A loading plate rolls on two profile rails on top of a table frame. If its shock absorbers are missing or badly set, something must still keep the bearing blocks from running off. One stop goes at each rail end, 160 a year.

- Rail: 20 mm wide, 17.5 mm high, on the frame's top face.
- Block: its opening follows the rail, so only what stands above the rail can meet it. Its end face reaches 28.5 mm above the frame.
- In normal travel the block comes to 2.5 mm before the rail's end. It must run free for about 3 mm more.
- The frame has a groove along the rail's centreline, 8.2 mm wide at its mouth, that takes M6 nuts. A screw 10 mm past the rail's end suits it.
- Load: 500 N along the rail, half the drive's peak push, with the plate arriving slowly. Full-speed impacts are left to the shock absorbers.
- Nothing may stand higher than the block.

A round post works whichever way it is turned on its screw, so I turn it from 6061 bar. The diameter is 18 mm. With its screw 10 mm past the rail, the near side stands 1 mm off the rail's end, and the block meets it 3.5 mm past its normal travel.

It is 26 mm high. That puts 8.5 mm above the rail for the block to hit, and keeps the top 2.5 mm under the block's.

A 6.6 mm hole takes one M6 screw. The counterbore is 11 mm wide and 8 mm deep, so the head sits below the top, with 18 mm of metal under it. At 500 N, about 22 mm up, the post tries to tip over the far edge of its foot. The foot is 17 mm wide inside its chamfer, and the groove runs under its middle, so it bears 7.4 mm from the screw's axis. That adds some 1.5 kN to the screw, which an M6 can take. The push runs along the groove, so only friction keeps the post from sliding: at 0.15 that needs 3.3 kN of clamping. Tighten the screw to 8 Nm, which gives about 6.7 kN. Both rims have small chamfers.

CAD program (CadQuery, mm):

```python
"""Rail stop. Stands 8.5 above the rail, and is met 3.5 past the travel, after the dampers."""

import cadquery as cq

CLEAR = {3: 3.4, 4: 4.5, 5: 5.5, 6: 6.6, 8: 9, 10: 11, 12: 13.5}
COUNTERBORE = {4: 8, 5: 10, 6: 11, 8: 15}


def turned(*outline):
    """A body of revolution about z from (diameter, z) points."""
    return (
        cq.Workplane("XZ")
        .polyline([(d / 2, z) for d, z in outline])
        .close()
        .revolve(360, (0, 0, 0), (0, 1, 0))
    )


RAIL_STOP_H, RAIL_STOP_GRIP = 26, 18

stop = turned((CLEAR[6], 0), (17, 0), (18, 0.5), (18, RAIL_STOP_H - 0.5), (17, RAIL_STOP_H),
              (COUNTERBORE[6], RAIL_STOP_H), (COUNTERBORE[6], RAIL_STOP_GRIP), (CLEAR[6], RAIL_STOP_GRIP))

result = stop
```
